The wrist of a window-lifting crane swings on a pin, pushed by a hydraulic cylinder. Two equal lugs, 26 mm apart, tie pivot, cylinder and mounting plate together. Positions are from the pivot's axis, forward and up.

- Pivot: a steel tube of 45 mm outside diameter passes through both lugs at (0, 0).
- Cylinder: its rod eye, 25 mm wide and 40 mm across, sits between the lugs on a 20 mm pin at (14, −99).
- The pin's locking plate is anchored by an M6 screw, 28 mm from the pin's centre.
- Mounting plate: a 260 mm disc, upright, its rear face at 65 forward and its centre level with the pivot.
- The crane's arm encloses the pivot with 88 mm between its plates.
- The cylinder pushes with up to 35.3 kN, shared by both lugs, many times a shift.

Number needed: 40 a year.

Each lug takes half the push, 17.7 kN. In 10 mm S355 the 20 mm pin presses with 88 MPa. The eye is rounded to a 24 mm radius, which leaves 14 mm on each side of the hole: 280 mm² in all, at 63 MPa. That leaves room for repeated loads, so nothing thicker is needed.

The profile is a belt round its three duties. A 36 mm radius surrounds the pivot tube and leaves 13 mm of steel round its hole. Straight flanks lead on to the eye and to the mounting plate.

The root on the plate runs from 120 mm below the pivot to 85 mm above it. It reaches lower because the cylinder pushes there, and this gives 205 mm of weld on the outer face. A torch can't reach along the inner face, in a gap 26 mm wide with the tube across it. The root is drawn square, so its outer edge must be ground to a 45° bevel, 8 mm deep, before welding. At its full lever of 100 mm the push then turns each lug with 1.77 kN m, which puts 32 MPa on a weld 8 mm thick and 205 mm long.

The pivot hole is 45.4 mm, so the tube slips in before welding. The pin holes are cut at 18 mm, which leaves 1 mm of steel all round; cut at the finished 20 mm, they would leave nothing to ream. They are drilled and reamed in line to 20 mm afterwards, since welding would pull two finished holes apart. Laser cutting suits this flat outline.

CAD program (CadQuery, mm):

```python
"""Wrist lug."""

import math
import cadquery as cq

PLATE = 10
SLIP = 0.4  # a cut hole over the boss or tube that is welded into it
SMALL_PIN = 20
REAM = 2  # left on the pin hole's diameter, for drilling and reaming both lugs in line after welding
SMALL_KEEPER = dict(reach=28, anchor=6)
ARM_BOSS = 45
TILT_HEAD = (14, -99)
WRIST_LUG_ROOT = (-120, 85)
WRIST_AT = 65


def polar(radius, angle, about=(0, 0)):
    return about[0] + radius * math.cos(math.radians(angle)), about[1] + radius * math.sin(math.radians(angle))


def lobes(*circles):
    """The outline of a belt laid anticlockwise round circles (x, y, radius); a negative radius is a hollow."""
    normals = [math.degrees(math.atan2(b[1] - a[1], b[0] - a[0]) - math.acos((a[2] - b[2]) / math.dist(a[:2], b[:2]))) for a, b in zip(circles, circles[1:] + circles[:1])]
    outline = cq.Workplane("XY")
    for k, (x, y, radius) in enumerate(circles):
        wrap = (normals[k] - normals[k - 1]) % 360 - (360 if radius < 0 else 0)
        start, middle, end = (polar(radius, normals[k - 1] + wrap * part, (x, y)) for part in (0, 0.5, 1))
        outline = outline.lineTo(*start) if k else outline.moveTo(*start)
        if radius:
            outline = outline.threePointArc(middle, end)
    return outline.close()


def pin_hole(body, d, at, way, keeper):
    """The hole for a pin or its boss, and the tapped hole for its keeper."""
    return (
        body.pushPoints([at]).hole(d)
        .pushPoints([polar(keeper["reach"], way, at)]).hole(keeper["anchor"])
    )


low, high = WRIST_LUG_ROOT
lug = (
    lobes((0, 0, 36), (*TILT_HEAD, 24), (WRIST_AT, low, 0), (WRIST_AT, high, 0))
    .extrude(PLATE)
    .faces(">Z").workplane(origin=(0, 0, 0))
    .pushPoints([(0, 0)]).hole(ARM_BOSS + SLIP)
)
lug = pin_hole(lug, SMALL_PIN - REAM, TILT_HEAD, 60, SMALL_KEEPER)

result = lug
```
